This casting sits at the back of a drum pedal and carries the footboard's hinge. It serves two pedals, and 20,000 are needed a year. From the floor face and the hinge line:
- The hinge is 12 mm up. The footboard's two knuckles are 11 mm round, with outer faces 59 mm apart. Each turns on a 5 mm pin, 16 mm long, which must be fixed in the heel.
- On the bass pedal, two M5 screws come up from a plate, 28 mm apart and 36 mm behind the hinge.
- On the hi-hat, a 5 mm rod enters each side, 16 mm behind the hinge and 6 mm up, with a nut inside.

The player's heel rests on top. Up to 300 N reaches the hinge.

Both pedals' fixings fit in one hollow box, 74 mm wide, 68 mm long and 18 mm high, die-cast in aluminium A380 and powder-coated. It is open underneath, for the rods' nuts, and in front, for the footboard.

The side walls do the work, so they are thick: about 6.6 mm at the hinge. Each pin is pressed into a reamed 4.97 mm hole, and half the load bears on it with 150 / (5 × 6.6) = 4.5 MPa on average. But the knuckle loads the pin's free end, about 8.3 mm from the middle of the wall, and so tilts it in its hole. That adds 6 × 150 × 8.3 / (5 × 6.6²) = 34 MPa at the wall's faces. The peak of about 39 MPa is well below A380's yield strength of about 160 MPa. The inner faces leave about 0.6 mm beside each knuckle. The back wall is 3.5 mm and the top 3 mm.

Two pillars under the top are tapped M5, 10 mm deep. The top is cut away over the hinge so that the board can swing, and has five low ridges for the player's heel. The back corners are rounded to 26 mm.

The model, in CadQuery:

```python
"""Heel."""

import cadquery as cq

DRAFT = 1
HEEL_HALF = 37
HEEL_L = 68
HEEL_H = 18
HINGE_Z = 12
HEEL_SCREWS = ((-14, -36), (14, -36))
HEEL_INSIDE = 30.3
STAY_D = 5
STAY_Z = 6
STAY_BACK = 16


def block(half, back, front, back_radius, front_radius, height, taper):
    """A drafted block from y = back to y = front, with rounded corners."""
    outline = (
        cq.Sketch()
        .rect(2 * half, front - back)
        .vertices("<Y")
        .fillet(back_radius)
        .reset()
        .vertices(">Y")
        .fillet(front_radius)
        .reset()
    )
    return (
        cq.Workplane("XY", origin=(0, (back + front) / 2, 0))
        .placeSketch(outline)
        .extrude(height, taper=taper)
    )


back = 6 - HEEL_L
heel = block(HEEL_HALF, back, 6, 26, 2, HEEL_H, 1.5)
heel = heel.cut(block(HEEL_INSIDE, back + 3.5, 12, 22, 1, HEEL_H - 3, DRAFT))
heel = heel.cut(
    cq.Workplane("XY", origin=(0, 1, HEEL_H - 3)).box(60, 16, 3, centered=(True, True, False))
)

post = cq.Solid.makeCone(4.6, 5, HEEL_H - 2)
heel = heel.union(
    cq.Workplane("XY").pushPoints(HEEL_SCREWS).eachpoint(lambda loc: post.moved(loc))
)

for k, wide in enumerate((16, 28, 36, 28, 16)):
    heel = heel.union(
        cq.Workplane("XY", origin=(0, -16 - 8 * k, HEEL_H)).slot2D(wide, 3.5).extrude(1)
    )

for side in (1, -1):
    for y, z, d in ((0, HINGE_Z, 4.97), (-STAY_BACK, STAY_Z, STAY_D + 0.2)):
        heel = heel.cut(
            cq.Workplane("YZ", origin=(side * HEEL_HALF, y, z)).circle(d / 2).extrude(-side * 8)
        )
heel = heel.cut(cq.Workplane("XY").pushPoints(HEEL_SCREWS).circle(5 / 2).extrude(10))

result = heel
```
